- Job: spread the load of a floor-standing robot arm into a concrete floor.
- Datum: the arm's vertical axis, x forward, y left.
- The arm's foot is 345 mm square about the axis, with a box that reaches back to x = −238.
- Four M16 foot bolts at x, y = ±152.5; they reach 26 mm below the foot.
- Two locating pins at (±122, −156), with shanks of 16 mm, 15 long, pressed in.
- The floor takes M12 anchor studs, which must stand clear of the foot.
- Loads: 2.5 kN m of tipping; 4.8 kN m about the vertical axis if the arm hits its stop.
- Floor space: 550 mm along x, 650 along y.
- Indoors, with coolant splashes.
- 1,500 a year.

The plate has to hold threads for the foot and carry anchors outside it. I take S235, plasma cut, then drilled, tapped and reamed in a jig, and painted.

The bolts reach 26 mm down, so 30 mm of thickness gives them full thread and keeps them 4 mm off the concrete. The pin holes are blind and reamed flat at 15 mm, so the pins can't be driven through.

At 450 × 560 mm the plate reaches 12 mm behind the foot's rear box. The anchors form a 360 × 460 mm rectangle, beyond the foot's sides. Tipping about a long edge has a lever of 225 + 180 = 405 mm, so each of two anchors pulls 2,500 / 0.405 / 2 = 3.1 kN. The twist puts about 4 kN of shear on each. Their 14 mm holes leave room for studs set slightly off.

A 1 mm chamfer breaks the top edge, where people step and paint would chip.

CAD program (CadQuery, mm):

```python
"""Mounting plate."""

import cadquery as cq


def grid(xs, ys):
    return [(x, y) for x in xs for y in ys]


PLATE_SIZE, PLATE_AT, PLATE_T, PLATE_EDGE = (450, 560), (-25, 4), 30, 1
PLATE_CORNER = 6
ANCHORS = grid((PLATE_AT[0] - 180, PLATE_AT[0] + 180), (PLATE_AT[1] - 230, PLATE_AT[1] + 230))
FOOT_PIN_SHANK = (16, 15)
FOOT_HOLES = grid((-152.5, 152.5), (-152.5, 152.5))
FOOT_PINS = [(-122, -156), (122, -156)]

plate = (
    cq.Workplane("XY", origin=(*PLATE_AT, 0))
    .rect(*PLATE_SIZE)
    .extrude(PLATE_T)
    .edges("|Z")
    .fillet(PLATE_CORNER)
    .faces(">Z")
    .chamfer(PLATE_EDGE)
)

result = (
    plate.faces(">Z")
    .workplane(origin=(0, 0, PLATE_T))
    # anchors
    .pushPoints(ANCHORS)
    .hole(14)
    # foot bolts
    .pushPoints(FOOT_HOLES)
    .hole(16)
    # locating pins
    .pushPoints(FOOT_PINS)
    .hole(*FOOT_PIN_SHANK)
)
```
